A small camera cradle tilts between two plastic ears. A servo drives and locates it on one side; on the other it needs a free-running pivot, which is this part.

Count outward from the cradle's side face. An M3 screw with a 5.7 mm head enters a brass insert there, 4 mm across and flush with the face. The ear lies from 0.5 to 3.3 mm and has a 5.7 mm hole. The screw has a nylon locking patch. It will be driven tight and must stay so, yet the ear must never be pinched.

The pivot rocks through 90° and carries 22 N in a hard landing. It runs dry, outdoors, with some dust. One per craft makes 6,000 a year.

A tight screw and a free ear need a spacer between them. The bush is 3.7 mm long under its flange, so the screw clamps it to the cradle while the flange stands 0.4 mm clear of the ear.

Acetal runs dry against the plastic ear. At 5.5 mm across it has 0.2 mm of play in the hole, and 22 N over 5.5 × 2.8 mm is 1.4 MPa, which is low. The 3.2 mm bore clears the screw, and the inner end bears on the brass insert, so the clamping force doesn't rest on the cradle's plastic alone.

Acetal creeps, so that force fades with time, and the screw's locking patch then keeps it from working loose. Tight here means 0.12 N m beyond the patch's own drag: 0.12 N m / (0.2 × 3 mm) is 200 N, or 19 MPa on the inner end's 10.8 mm². The 1 N m that is usual in steel would put about 150 MPa there and crush the bush.

The flange, 7.2 mm across and 0.9 mm thick, carries the screw's head and keeps the ear from slipping off. A 0.3 mm chamfer leads the small end through the ear.

It is a round part with one bore, so it is turned from bar in one chucking and parted off behind the flange.

The model, in CadQuery:

```python
"""Pivot bush. The screw clamps it to the cradle; it turns in the ear opposite the servo. z = 0 is its end on the cradle.
EAR_X and CRADLE_X are measured from the cradle's middle."""

import cadquery as cq

EAR_X = (40.7, 43.5)
CRADLE_X = 40.2
BUSH_D = 5.5
BUSH_FLANGE = (7.2, 0.9)
BUSH_END_PLAY = 0.4
BUSH_CHAMFER = 0.3
BUSH_BORE = 3.2


def turned(profile):
    """A solid of revolution about z from (r, z) corners."""
    return cq.Workplane("XZ").polyline(profile).close().revolve(360, (0, 0), (0, 1))


BUSH_L = EAR_X[1] + BUSH_END_PLAY - CRADLE_X

bush = turned([
    (BUSH_BORE / 2, 0),
    (BUSH_D / 2 - BUSH_CHAMFER, 0),
    (BUSH_D / 2, BUSH_CHAMFER),
    (BUSH_D / 2, BUSH_L),
    (BUSH_FLANGE[0] / 2, BUSH_L),
    (BUSH_FLANGE[0] / 2, BUSH_L + BUSH_FLANGE[1]),
    (BUSH_BORE / 2, BUSH_L + BUSH_FLANGE[1]),
])

result = bush
```
